Inside a 25 mm pneumatic cylinder, switches on the outside must sense where the piston is. This part holds the ring magnet and the guide ring, next to the piston disc. Datum: its face against the disc.
- Rod: a 6 mm stud passes through; its 10 mm shoulder bears on the far face. A nut behind the disc clamps the whole stack. The stud leaves 12 mm at most for this part.
- Magnet: bonded ferrite, 24 × 14 × 4 mm, next to the disc. It is brittle and must not be clamped.
- Guide ring: split plastic, 22 mm inside, 24.9 outside, 5 long, between magnet and rod side.
- Only the guide ring may touch the bore.
- Thrust: 491 N at 10 bar, from disc to shoulder.
- 3,000 a year.

Steel would draw the magnet's field in and weaken what the switch sees, so the carrier is brass. C360 turns cleanly, and both seats and the hole are cut in one chucking, which keeps them concentric.

From the disc forward there is a 13.8 mm hub for the magnet, a 21.9 mm seat for the guide ring and a 1.6 mm flange. The hub is 4.2 mm long for a 4 mm magnet, so the nut's force passes through the brass and the magnet stays loose by 0.2 mm. The guide ring has at least 0.2 mm of end play too, between the flange and the magnet.

The flange is 24.5 mm across. The guide ring stands proud of it and keeps it off the bore. The total length is 11 mm. The rod's shoulder bears on about 39 mm² round the hole, so the thrust presses with only 13 MPa there, besides the nut's clamping.

The model, in build123d:

```python
"""Magnet carrier."""

import math
from build123d import *

LEAD_IN = 0.3  # mouths of holes and ends of turned pieces
DRILL_POINT = 140
PISTON_D = 24.5
PISTON_HOLE_D = 6.1
CARRIER_L, CARRIER_FLANGE, CARRIER_MOUTH = 11, 1.6, 0.5
WEAR_ID = 22
MAGNET_ID = 14
MAGNET_L = 4
SLIP = 0.1  # play of the split wear ring on its seat
MAGNET_PLAY = 0.2  # the nut never clamps the magnet


def point_length(d):
    return d / 2 / math.tan(math.radians(DRILL_POINT / 2))


def half_section(points):
    """A turned shape's half section, from (diameter, z) corners."""
    return Plane.XZ * Face(Wire.make_polygon([(d / 2, z) for d, z in points]))


class SteppedHole(BasePartObject):
    """A hole of (diameter, depth) steps, with a chamfered mouth; pointed if a drill ends it."""

    def __init__(self, *steps, mouth=LEAD_IN, pointed=False):
        corners, depth = [(0, 0)], mouth
        if mouth:
            corners.append((steps[0][0] + 2 * mouth, 0))
        for d, end in steps:
            corners += [(d, -depth), (d, -end)]
            depth = end
        corners.append((0, -depth - pointed * point_length(steps[-1][0])))
        super().__init__(Solid.revolve(half_section(corners), 360, Axis.Z), mode=Mode.SUBTRACT)


def carrier_profile():
    hub, ring_seat, flange = MAGNET_ID - MAGNET_PLAY, MAGNET_L + MAGNET_PLAY, CARRIER_L - CARRIER_FLANGE
    return [(hub - 2 * LEAD_IN, 0), (hub, LEAD_IN), (hub, ring_seat),
            (WEAR_ID - SLIP - 2 * LEAD_IN, ring_seat), (WEAR_ID - SLIP, ring_seat + LEAD_IN), (WEAR_ID - SLIP, flange),
            (PISTON_D, flange), (PISTON_D, CARRIER_L - LEAD_IN), (PISTON_D - 2 * LEAD_IN, CARRIER_L)]


# Seats for the magnet and the wear ring; its rear face lies at z = 0
with BuildPart() as carrier:
    revolve(half_section([(0, 0), *carrier_profile(), (0, CARRIER_L)]), Axis.Z)
    with Locations((0, 0, CARRIER_L)):
        SteppedHole((PISTON_HOLE_D, CARRIER_L), mouth=CARRIER_MOUTH)

result = carrier.part
```
